This endless belt is the track of a window cleaning robot: it grips the pane and moves the robot up it. Each robot has two, so 100,000 are needed a year.

- Runs on two wheels of 23 teeth at 5 mm pitch, with axles fixed 67.5 mm apart. There is no way to adjust them.
- Wheels: 17.85 mm radius, pitch line at 18.3 mm. Grooves are 3.0 mm wide at the mouth, 1.9 at the floor and 1.4 deep. These sizes hold at the inner flange; toward the outer one, draft takes 0.17 mm off the radius and widens the grooves by 0.34 mm. Flanges stand 18.4 mm apart.
- The axles are 20.5 mm above the glass.
- Suction presses each track on the glass with 42 N.
- Drive force is 11 N in a climb and 33 N at peak; the belt must not jump teeth.
- The glass is wet or dry, with household cleaner on it, often in full sun.

Two wheels of 23 teeth at 67.5 mm centres take exactly 50 teeth, a pitch length of 250 mm. As nothing can be adjusted, the belt must bring its own tension. I make it 1.6 mm short. Play and the wheels' draft use up half of that. The rest stretches the cords by 0.3 %, and at 5,000 N per unit of strain that is 16 N in each run.

Rubber alone would just stretch, so eight turns of polyester cord lie on the pitch line. The belt is pressed round them as one ring, without a joint. I choose EPDM because it stands sun, water and cleaner.

The belt is 18 mm wide, 0.4 less than the flanges allow. Its back is 2.6 mm thick, which puts the tread at 20.5 mm. The teeth are 1.2 mm deep and have about 0.2 mm of play a side, and more where the draft widens the grooves. Some eleven are in mesh, so each carries 3 N at peak. The slack run then has no tension left, so jumping must be tested. Cross grooves 0.6 mm deep give water a way out. They lie over the teeth, where the rubber is thickest.

The part in build123d (millimetres):

```python
"""Track belt. Drawn at its free length, so that it lies TAKE_UP / 2 into each wheel; the room of its cord is cut out, unless solid is set.
x runs along the track, y up from the axles, which are AXLE_H above the glass, and z outward from the robot's middle."""

import math
from functools import cache
from build123d import *

CUT = Mode.SUBTRACT
TRACK_MID, BELT_W, BELT_PITCH, BELT_TEETH, WHEEL_TEETH, AXLE_H = 65.2, 18, 5, 50, 23, 20.5  # T5 tooth form
AXLE = (BELT_TEETH - WHEEL_TEETH) * BELT_PITCH / 4
PITCH_R = WHEEL_TEETH * BELT_PITCH / (2 * math.pi)
TAKE_UP, CORDS, CORD_SECTION = 0.8, 8, (0.3, 1.2)
WHEEL_R = PITCH_R - 0.45


def level(z):
    return Plane.XY.offset(z)


def slab(w, l, z0, z1, r=0, at=(0, 0), draft=0, mode=Mode.ADD):
    """A block, w by l at z0, with corner radius r, that narrows toward z1 by the draft."""
    with BuildSketch() as outline:
        with Locations(at):
            RectangleRounded(w, l, r) if r else Rectangle(w, l)
    block = extrude(outline.sketch, amount=abs(z1 - z0), taper=draft, mode=Mode.PRIVATE)
    add(Pos(0, 0, z0) * (block if z1 > z0 else block.mirror(Plane.XY)), mode=mode)


def polar(r, degrees):
    return Vector(r, 0).rotate(Axis.Z, degrees)


FREE_AXLE = AXLE - TAKE_UP / 2


def on_belt(s, r):
    """The point of the free belt that lies s along the fitted one's pitch line from the drive wheel's far side, r from the line between the axles."""
    turn, half = math.pi * PITCH_R / 2, BELT_TEETH * BELT_PITCH / 2
    way, s = (1, s % half) if s % (2 * half) < half else (-1, s % half)
    if s < turn:
        point = Vector(FREE_AXLE, 0) + polar(r, math.degrees(s / PITCH_R))
    elif s < turn + 2 * AXLE:
        point = Vector((AXLE - s + turn) * FREE_AXLE / AXLE, r)
    else:
        point = Vector(-FREE_AXLE, 0) + polar(r, math.degrees((s - 2 * AXLE) / PITCH_R))
    return point * way


@cache
def make_belt_cord():
    """Polyester cord on the belt's pitch line."""
    (thick, wide), pitch = CORD_SECTION, BELT_W / CORDS
    with BuildPart() as cord:
        for k in range(CORDS):
            with BuildSketch(level(TRACK_MID - BELT_W / 2 + (k + 0.5) * pitch)):
                SlotCenterToCenter(2 * FREE_AXLE, 2 * PITCH_R + thick)
                SlotCenterToCenter(2 * FREE_AXLE, 2 * PITCH_R - thick, mode=CUT)
        extrude(amount=wide / 2, both=True)
        slab(wide, thick, TRACK_MID - BELT_W / 2, TRACK_MID + BELT_W / 2, at=(BELT_PITCH / 2, PITCH_R))
    return cord.part


solid = False

land = WHEEL_R + 0.03
tooth = ((-1.35, land), (-0.9, land - 1.2), (0.9, land - 1.2), (1.35, land))
groove = ((-0.6, AXLE_H + 0.2), (-0.45, AXLE_H - 0.6), (0.45, AXLE_H - 0.6), (0.6, AXLE_H + 0.2))
with BuildPart() as belt:
    with BuildSketch(level(TRACK_MID)):
        SlotCenterToCenter(2 * FREE_AXLE, 2 * AXLE_H)
        Polygon(*(on_belt(k * BELT_PITCH + s, r) for k in range(BELT_TEETH) for s, r in tooth), align=None, mode=CUT)
        add([Face(Wire.make_polygon([on_belt(k * BELT_PITCH + s, r) for s, r in groove])) for k in range(BELT_TEETH)], mode=CUT)
    extrude(amount=BELT_W / 2, both=True)
    if not solid:
        add(make_belt_cord(), mode=CUT)

result = belt.part
```
